A motor spindle's shaft grows a tenth or two of a millimetre with heat, and its rear bearing has to follow in a carrier that slides without tilting or turning. Measured rearward from the front end of the fixed steel guide, the guide's bore is 76 mm up to 23 and 93 beyond, the 40 x 68 x 15 bearing stands from 4 to 19, and behind it a 58 mm lock nut reaches to 33, with radial screws that a short key must reach. Six springs on radius 43 push the carrier rearward with 300 N in all, their ends at 25; a 4 mm pin on radius 42.5 ends at 28, and the bearing's side load is 360 N.

The sleeve has to slide a tenth or two under a side load, so the play is only 0.01: 75.99 in the 76 guide, over 23 mm of length. 42CrMo4 is nitrided so that the surface doesn't fret, and the bearing seat and sliding face are ground in one holding.

A 61 bore at the front leaves a 4 mm shoulder that takes the bearing's outer ring along. The wall round the bearing is 4 mm.

At the rear a flange, 92.4 across and 5 thick, catches the six springs. It stands 2 mm off the guide's step, far more than the shaft's growth. A 4.2 hole in it slides on the pin and stops the sleeve turning. An 8 mm notch through the rim lets the short arm of a key reach the nut's radial screws.

The model, in OpenSCAD:

```openscad
// Rear sleeve. Heights count rearward from the spindle's nose face; the guide's front end is at HUB_Z.

$fn = 192;

EDGE = 0.5;  // break on turned edges
eps = 0.01;

REAR_D = 68;
REAR_Z = 285;
NUT_H = 14;
CHAMBER_D = 100;
HUB_Z = 281;
HUB_D = 61;
REAR_SLEEVE_D = 76;
HUB_BORE = 93;
FLOAT = 0.01;
KEY_NOTCH_W = 8;
KEY_NOTCH_Z = 303;
REAR_PIN_AT = [-42.5, 0];
REAR_PIN_D = 4.2;
SPRING_Z = 288;
SPRING_H = 18;
FLANGE_Z = SPRING_Z + SPRING_H;
FLANGE_H = 5;
TOP_Z = FLANGE_Z + FLANGE_H;

module turned_sleeve() {
    body_r = (REAR_SLEEVE_D - FLOAT) / 2;
    flange_r = (HUB_BORE - 0.6) / 2;
    hub_r = HUB_D / 2;
    rear_r = REAR_D / 2;

    rotate_extrude()
        polygon([
            // outside, from below
            [body_r - EDGE, HUB_Z],
            [body_r, HUB_Z + EDGE],
            [body_r, FLANGE_Z],
            [flange_r - EDGE, FLANGE_Z],
            [flange_r, FLANGE_Z + EDGE],
            [flange_r, TOP_Z - EDGE],
            [flange_r - EDGE, TOP_Z],
            // inside, from above
            [rear_r + EDGE, TOP_Z],
            [rear_r, TOP_Z - EDGE],
            [rear_r, REAR_Z],
            [hub_r + EDGE, REAR_Z],
            [hub_r, REAR_Z - EDGE],
            [hub_r, HUB_Z + EDGE],
            [hub_r + EDGE, HUB_Z]
        ]);
}

difference() {
    turned_sleeve();

    // lets the key reach the lock nut's radial screws
    translate([0, -KEY_NOTCH_W / 2, KEY_NOTCH_Z])
        cube([CHAMBER_D, KEY_NOTCH_W, NUT_H]);

    // torque pin
    translate([REAR_PIN_AT[0], REAR_PIN_AT[1], FLANGE_Z - eps])
        cylinder(d = REAR_PIN_D, h = FLANGE_H + 2 * eps);
}
```
